A cast robot arm has round core openings in its side, and a cable conduit runs up beside them. One part closes an opening and holds the conduit there.
- Opening Ø90 in a flat pad Ø150, with four M6 threads on a 122 circle, at 45° to the conduit's offset.
- Conduit: 50 outside, its axis 108 from the opening's centre and square to that offset.
- Its bought clip has a band 20 wide and 2 thick. It is fixed by one M6 × 8 screw, 70 from the opening's centre, and runs outward from there to the conduit.
- The screw must not bear on the pad.
- The conduit holds ten leads and tugs at the clip with every swing, some 500,000 times a year.
- Dust must stay out of the arm.
- 2,400 a year.

Cover and bracket can be a single flat piece, laser-cut from mild steel, tapped, tumbled and painted.

A disc of 148 mm covers the pad just short of its rim, and four 6.6 mm holes take the M6 screws. From the disc the outline runs in straight tangents to a rounded end of 20 mm radius, centred 104 mm from the disc's middle. The clip's band therefore lies on steel all the way out to the conduit instead of hanging free, and there is no notch where the tugging could start a crack.

The clip's screw sits over the pad, so there is no room for a nut. The plate is 6.35 mm thick and carries the M6 thread itself, with six turns engaged. The 8 mm screw passes 2 mm of clip and goes 6 mm in, so it ends just short of the pad.

A plate laid dry on a cast pad doesn't keep dust out. So before the plate is screwed down, the pad gets a closed bead of liquid gasket round the opening, inside the four screws. Between the opening and the screw holes it has 12.7 mm of flat land, and the clip's thread, which goes through the plate, lies outside it. Whoever takes the plate off cleans both faces and lays a new bead.

The model, in CadQuery:

```python
"""Conduit plate."""

import math
import cadquery as cq

CLEARANCE = {6: 6.6}
ARM_PAD_D = 150
CONDUIT_PLATE_T = 6.35
CLIP_OFFSET, CLIP_X = 38, 108

PAD_R = ARM_PAD_D / 2 - 1
END_X, END_R = CLIP_X - 4, 20


def polar(r, angle):
    return r * math.cos(angle), r * math.sin(angle)


# The straight sides are tangent to both round ends
tangent = math.acos((PAD_R - END_R) / END_X)
pad_u, pad_v = polar(PAD_R, tangent)
end_u, end_v = polar(END_R, tangent)

# Liquid gasket, which isn't drawn, closes the joint with the cast pad: a bead round the opening, inside the four screws
plate = (
    cq.Workplane("XY")
    .moveTo(pad_u, pad_v)
    .threePointArc((-PAD_R, 0), (pad_u, -pad_v))
    .lineTo(END_X + end_u, -end_v)
    .threePointArc((END_X + END_R, 0), (END_X + end_u, end_v))
    .close()
    .extrude(CONDUIT_PLATE_T)
)
plate = (
    plate.faces(">Z").workplane(origin=(0, 0, 0))
    .polarArray(122 / 2, 45, 360, 4)
    .hole(CLEARANCE[6])
)
plate = (
    plate.faces(">Z").workplane(origin=(0, 0, 0))
    .pushPoints([(CLIP_X - CLIP_OFFSET, 0)])
    .hole(6)
)

result = plate
```
